This is the rear half of a patrol robot's round body cover. Datum: body axis and floor. It continues the front half's curve: outer radius 246 at height 95, 233.5 at 175, 231 at 265. The halves meet at the sides, joined by tabs behind the seam. A grey shoulder hides everything above 245; a skirt ends at 95.

- A battery, 230 wide and from 97 to 179 high, slides out backward. A separate door laps over that opening, with M4 holes 131 either side at heights 112 and 172.
- Inside, 52 either side, stand a speaker (197 to 247 high) and a smoke sensor (193 to 217). A fan needs 1,500 mm² of intake there.
- A snap-in rocker switch, for a 19.6 × 13.2 hole, sits between them.
- Two sensor brackets with heads 48 wide key in 30 degrees either side of straight back, from height 245 up.

It takes knocks from trolleys. 120 a year, no hard moulds.

At 120 a year I form it from 3 mm ABS over a half plug and rout the openings. The hot blank is held only at its two straight ends and bent round the plug, as a sheet clamped all round would lose over a third of its thickness. The foot's arc is 7% longer than the waist's, so the wall stays near 3 mm. ABS takes knocks and glues well.

The battery opening is 238 mm wide, reaches up to 183 and is open at the bottom edge. That gives the pack 4 mm at each side and above. The 82 mm of wall above it, 62 mm where the bracket notches cut in, hold the two sides together. A 3 mm wall is too thin for threads, so four 6 mm holes take rivet nuts for the door, 12 mm outside the opening.

Six slots of 50 × 6 mm, three on the speaker's side and three on the smoke sensor's, give about 1,750 mm² of intake. The switch hole lies between them at height 216.

Notches in the top edge, 0.3 mm wider than the bracket heads at each side, locate these for gluing. The edge is trimmed 0.2 mm short of the middle plane, for a 0.4 mm seam. The seam's screw holes, at height 255, disappear under the shoulder.

The part in CadQuery (millimetres):

```python
"""Rear drum. Built facing the front like its mate, and fitted turned round."""

import math
import cadquery as cq

SIDES = (1, -1)  # left, right
CLEAR = {2: 2.4, 2.5: 2.9, 3: 3.4, 4: 4.5, 5: 5.5, 6: 6.6}  # screw clearance holes, ISO 273
WALL = 3
SKIRT_Z = (20, 95)
SKIRT_R = 246
DRUM_WAIST, DRUM_TOP, DRUM_SEAM = (233.5, 175), (231, 265), 0.4  # radius and height; the seams lie at the sides
SHOULDER_R = 251
VENT, VENT_X, VENT_Z = (50, 6), 55, (204, 216, 228)  # rear air slots
ROCKER_Z = 216
ROCKER_HOLE = (19.6, 13.2)
DOOR_WAY = (238, 183)
DOOR_WAY_CORNER, DOOR_SCREW_X, DOOR_SCREW_Z, RIVET_NUT = 5, 131, (112, 172), (6, 10, 8)
SEAM_SCREW_Y = 11
SEAM_SCREW_Z = 255
UPPER_LUG_ANGLES = (30, -30, 150, -150)
STAIR_HEAD_W = 48
STAIR_NOTCH_Z = 245
STAIR_NOTCH_CORNER = 4.25
FACING_FRONT = "XZ"  # its z runs toward the front


def drum_shell():
    """The whole waisted drum, open at both ends."""
    foot, waist, top = (SKIRT_R, SKIRT_Z[1]), DRUM_WAIST, DRUM_TOP
    inner_foot, inner_waist, inner_top = [(r - WALL, z) for r, z in (foot, waist, top)]
    return (
        cq.Workplane("XZ")
        .moveTo(*foot)
        .threePointArc(waist, top)
        .lineTo(*inner_top)
        .threePointArc(inner_waist, inner_foot)
        .close()
        .revolve(360, (0, 0, 0), (0, 1, 0))
    )


def window(width, height, corner, spots):
    """Cutters for round-cornered openings, running out through the front."""
    return (
        cq.Workplane(FACING_FRONT)
        .pushPoints(spots)
        .rect(width, height)
        .extrude(SHOULDER_R)
        .edges("|Y")
        .fillet(corner)
    )


def stair_notches():
    """In the top edge, under the shoulder; each takes the head of a sensor bracket and so locates it."""
    angle, half = math.radians(UPPER_LUG_ANGLES[0]), STAIR_HEAD_W / 2 + 0.3
    edges = [
        k * half * math.cos(angle) + math.sqrt(r ** 2 - half ** 2) * math.sin(angle)
        for k, r in ((-1, DRUM_TOP[0] - WALL), (1, DRUM_TOP[0]))
    ]
    spots = [(s * sum(edges) / 2, STAIR_NOTCH_Z + 13) for s in SIDES]
    return window(edges[1] - edges[0], 26, STAIR_NOTCH_CORNER, spots)


def on_drum(x, z):
    """A place on the front of the plain drum, with its z pointing out."""
    waist = cq.Edge.makeThreePointArc(
        *[cq.Vector(r, h, 0) for r, h in ((SKIRT_R, SKIRT_Z[1]), DRUM_WAIST, DRUM_TOP)]
    )
    center, bend = waist.arcCenter(), waist.radius()
    lean = math.asin((center.y - z) / bend)
    radius = center.x - bend * math.cos(lean)
    return (
        cq.Location((0, 0, 0), (0, 0, 1), math.degrees(math.asin(x / radius)))
        * cq.Location((0, -radius, z))
        * cq.Location((0, 0, 0), (1, 0, 0), 90 - math.degrees(lean))
    )


DOOR_SCREWS = [on_drum(s * DOOR_SCREW_X, z) for s in SIDES for z in DOOR_SCREW_Z]

# The front half, trimmed at the seams
front = (
    cq.Workplane()
    .box(2 * SHOULDER_R, SHOULDER_R, DRUM_TOP[1], centered=(True, False, False))
    .translate((0, -SHOULDER_R - DRUM_SEAM / 2, SKIRT_Z[1] + DRUM_SEAM))
)
drum = drum_shell().intersect(front)

# Rear openings
vents = (
    cq.Workplane(FACING_FRONT)
    .pushPoints([(s * VENT_X, z) for s in SIDES for z in VENT_Z])
    .slot2D(*VENT)
    .extrude(SHOULDER_R)
)
drum = drum.cut(vents).cut(window(*ROCKER_HOLE, 1.1, [(0, ROCKER_Z)]))

# Battery opening
drum = drum.cut(window(DOOR_WAY[0], 100, DOOR_WAY_CORNER, [(0, DOOR_WAY[1] - 50)]))

drum = drum.cut(stair_notches())

# Seam screws
drum = drum.cut(
    cq.Workplane("YZ")
    .moveTo(-SEAM_SCREW_Y, SEAM_SCREW_Z)
    .circle(CLEAR[3] / 2)
    .extrude(SKIRT_R, both=True)
)

# Rivet nuts for the door screws
rivet_hole = cq.Workplane().circle(RIVET_NUT[0] / 2).extrude(2 * WALL, both=True).val()
for place in DOOR_SCREWS:
    drum = drum.cut(cq.Workplane(obj=rivet_hole.moved(place)))

result = drum
```
